Needed: 20 small pinions a year, each driving a force feedback stick's wheel from a coreless motor. Distances are from the motor's front face.
- Motor shaft: steel, Ø1.489 to 1.495 mm, plain, 6.5 mm long. Its rear end is accessible, and can be supported while something is pushed onto the front.
- Wheel: 70 acetal teeth, module 0.3, 20°, 1.2 mm wide, lying from 3.9 to 5.1 mm; centres 12.15 mm. Its teeth are already thinned for backlash.
- The motor's mount fills the space up to 1.8 mm.
- Torque: 12.8 N·mm at the peak, in both directions, with frequent reversals. There must be no slip and no play on the shaft.

Centres of 12.15 mm and a 70-tooth wheel leave 2 × 12.15 / 0.3 - 70 = 11 teeth. The wheel is already thinned, so these keep the standard profile, Ø3.9 over the tips. Brass turns and hobs cleanly at this size and runs well on acetal. With only 11 teeth the hob undercuts their feet, which the model draws straight; the contact ratio is then still about 1.1, so the next tooth takes over in time.

The shaft is plain, and the root circle is only 2.55 mm, which leaves about 0.5 mm of wall round the bore and no room for a set screw. So the pinion is pressed on. Its bore is 1.47 mm, about 0.02 mm tight, but only over 1.5 mm at the shaft's free end. The rest is relieved to 1.55 mm. The short grip keeps the pressing force down to an estimated 170 N, taken by a support behind the shaft's rear end, and the relief guides the shaft in straight.

At 4 mm long it overlaps the wheel by more than 1 mm at both ends and stays clear of the mount.

The model, in OpenSCAD:

```openscad
/*
Pinion. Its free end is at z = 0, 6.3 mm from the motor's front face, and z points to the motor.
*/

$fn = 96;

MODULE = 0.3;
PRESSURE_ANGLE = 20;
PINION_TEETH = 11;
PINION_WIDTH = 4;
PINION_BORE = 1.47;
PINION_GRIP = 1.5;  // the short grip yields a little and presses on with 170 N, borne by the shaft's rear stub
PINION_RELIEF = 1.55;
LEAD_IN = 0.3;

ARC_STEPS = 12;
eps = 0.01;

function polar(radius, angle) = radius * [cos(angle), sin(angle)];

// Centre of the circle through three points
function arc_centre(a, b, c) =
    let (u = b - a, v = c - a)
    a + [v.y * (u * u) - u.y * (v * v), u.x * (v * v) - v.x * (u * u)] / (2 * cross(u, v));

// Points of the short arc from a through b to c, without c itself
function arc(a, b, c) =
    let (
        centre = arc_centre(a, b, c),
        from = a - centre,
        to = c - centre,
        start = atan2(from.y, from.x),
        sweep = atan2(cross(from, to), from * to)
    )
    [for (i = [0 : ARC_STEPS - 1]) centre + polar(norm(from), start + sweep * i / ARC_STEPS)];

// Half the angle that a tooth spans at radius r
function half_tooth(r, teeth, base_r) =
    let (roll = acos(min(base_r / r, 1)))
    90 / teeth + (tan(PRESSURE_ANGLE) - tan(roll)) * 180 / PI - PRESSURE_ANGLE + roll;

// Section of a spur gear, with a tooth on +X.
module involute_outline(teeth) {
    pitch_r = MODULE * teeth / 2;
    base_r = pitch_r * cos(PRESSURE_ANGLE);
    root_r = pitch_r - MODULE * 1.25;
    tip_r = pitch_r + MODULE;

    foot_r = max(base_r, root_r);
    middle_r = (foot_r + tip_r) / 2;
    step = 360 / teeth;

    foot = half_tooth(foot_r, teeth, base_r);
    flank = half_tooth(middle_r, teeth, base_r);
    tip = half_tooth(tip_r, teeth, base_r);
    root = half_tooth(root_r, teeth, base_r);

    polygon([
        for (k = [0 : teeth - 1])
            let (middle = step * k)
            each concat(
                arc(polar(foot_r, middle - foot), polar(middle_r, middle - flank), polar(tip_r, middle - tip)),
                arc(polar(tip_r, middle - tip), polar(tip_r, middle), polar(tip_r, middle + tip)),
                arc(polar(tip_r, middle + tip), polar(middle_r, middle + flank), polar(foot_r, middle + foot)),
                [polar(foot_r, middle + foot)],
                arc(polar(root_r, middle + root), polar(root_r, middle + step / 2), polar(root_r, middle + step - root)),
                [polar(root_r, middle + step - root)]
            )
    ]);
}

// Grip, relief and lead-in, bored in one
module bore() {
    rotate_extrude()
        polygon([
            [0, -eps],
            [PINION_BORE / 2, -eps],
            [PINION_BORE / 2, PINION_GRIP],
            [PINION_RELIEF / 2, PINION_GRIP],
            [PINION_RELIEF / 2, PINION_WIDTH - LEAD_IN / 2],
            [PINION_RELIEF / 2 + LEAD_IN / 2 + eps, PINION_WIDTH + eps],
            [0, PINION_WIDTH + eps]
        ]);
}

difference() {
    linear_extrude(PINION_WIDTH)
        involute_outline(PINION_TEETH);
    bore();
}
```
